Two reductions of a toy-sized gearbox meet in this compound gear: 4:1 coming in and 2:1 going out. It idles on the round steel pin, 2.5 mm, that joins the two halves of the output shaft. Heights start at the end face of the lower shaft half, which is 5.4 mm in diameter.

- The upper shaft half begins at 6.35 mm, with a toothed rim round it.
- Driving pinion: acetal, 9 teeth, module 0.5, 20°, shift +0.3, 11.25 mm away, toothed up to 3.45 mm. Below it a crown gear of radius 7.1 mm reaches up to -1 mm.
- Driven gear: acetal, 30 teeth, module 0.5, shift -0.3, 11.25 mm away, from 3.75 to 5.55 mm. Its tip radius is 7.9 mm.
- Torque 0.035 N m when the wheel is blocked; 800 rpm, while the pin turns at 200 rpm the same way. Greased.
- Make 40,000 a year.

The ratios and the centre distance fix the tooth counts: 36 teeth on the wheel and 15 on the pinion, both module 0.5. Since both mates are acetal, I choose injection-moulded nylon, PA6, which also stands shocks.

The wheel is 2 mm thick, so it stays well under the driven gear that overlaps it. The pinion carries more: 0.035 / 0.00375 = 9 N against 4 N at the wheel. It therefore has full round roots, without a corner for a crack to start from.

The bore is 2.58 mm, 0.08 mm over the pin. The gear is 6.05 mm long in a gap of 6.35 mm, so it can't bind between the shaft halves. At the top a plain 4.6 mm hub stands 0.3 mm past the pinion's teeth. It meets the upper shaft half inside its toothed rim and keeps the teeth from rubbing there.

The part in CadQuery (millimetres):

```python
"""Second gear. Its lower face is z = 0, which lies 0.15 mm above the lower shaft half's end face.

SECOND_Z and OUTPUT_Z count from a level 0.65 mm above that end face.
"""

import math
import cadquery as cq

JOURNAL_D = 2.5  # the pin's round middle, on which the second gear runs
RUN = 0.08
END_PLAY = 0.15
LEAD_IN = 0.3
MODULE, PRESSURE_ANGLE, SHIFT, BACKLASH = 0.5, 20, 0.3, 0.1
WHEEL_FORM = (-SHIFT, 0.8, 1.75)  # shift, tip over the pitch circle and root under it, in modules
SLOW_FORM = (SHIFT, 1.35, 1.15)
SECOND_TEETH = 36
PINION_TEETH = 15
SECOND_Z = -0.5
OUTPUT_Z = 5.7
GEAR_FACE = 2
THRUST_D, THRUST_H = 4.6, 0.3  # hub that keeps the ends of the pinion's teeth off the upper shaft half's rim


def polar(radius, degrees):
    return radius * math.cos(math.radians(degrees)), radius * math.sin(math.radians(degrees))


def half_tooth(teeth, shift, radius, module=MODULE):
    """Half the angle that an involute tooth takes up at this radius, in degrees."""
    angle, pitch = math.radians(PRESSURE_ANGLE), module * teeth / 2
    thickness = module * (math.pi / 2 + 2 * shift * math.tan(angle)) - BACKLASH / 2
    there = math.acos(min(pitch * math.cos(angle) / radius, 1))
    return math.degrees(thickness / (2 * pitch) + math.tan(angle) - angle - math.tan(there) + there)


def spur(teeth, form, module=MODULE, round_root=False):
    """A spur gear's outline with a tooth on +x. A round root is one arc, tangent to both flanks."""
    pitch, (shift, over, under) = module * teeth / 2, form
    root, tip = pitch - module * under, pitch + module * over
    start = max(root, pitch * math.cos(math.radians(PRESSURE_ANGLE)))
    middle = 0.6 * start + 0.4 * tip
    foot, waist, land = [half_tooth(teeth, shift, r, module) for r in (start, middle, tip)]
    step = 360 / teeth
    gap = math.radians(step / 2 - foot)
    heel = root * math.cos(gap) / (1 - math.sin(gap)) if round_root else root  # where the flank begins
    outline = cq.Workplane("XY").moveTo(*polar(heel, -foot))
    for k in range(teeth):
        at = k * step
        if start > heel:
            outline = outline.lineTo(*polar(start, at - foot))
        outline = (
            outline.threePointArc(polar(middle, at - waist), polar(tip, at - land))
            .lineTo(*polar(tip, at + land))
            .threePointArc(polar(middle, at + waist), polar(start, at + foot))
        )
        if start > heel:
            outline = outline.lineTo(*polar(heel, at + foot))
        if round_root:
            outline = outline.threePointArc(polar(root, at + step / 2), polar(heel, at + step - foot))
        else:
            outline = outline.lineTo(*polar(root, at + step - foot))
    return outline.close()


def bore(diameter, length):
    """A gear's bore up from z = 0, with a lead-in at its foot."""
    radius = diameter / 2
    return (
        cq.Workplane("XZ")
        .polyline([(0, 0), (radius + LEAD_IN / 2, 0), (radius, LEAD_IN), (radius, length), (0, length)])
        .close()
        .revolve(360, (0, 0, 0), (0, 1, 0))
    )


length = OUTPUT_Z - END_PLAY - SECOND_Z
result = (
    spur(SECOND_TEETH, WHEEL_FORM)
    .extrude(GEAR_FACE)
    .union(spur(PINION_TEETH, SLOW_FORM, round_root=True).extrude(length - THRUST_H))
    .union(cq.Workplane("XY").circle(THRUST_D / 2).extrude(length))
    .cut(bore(JOURNAL_D + RUN, length))
)
```
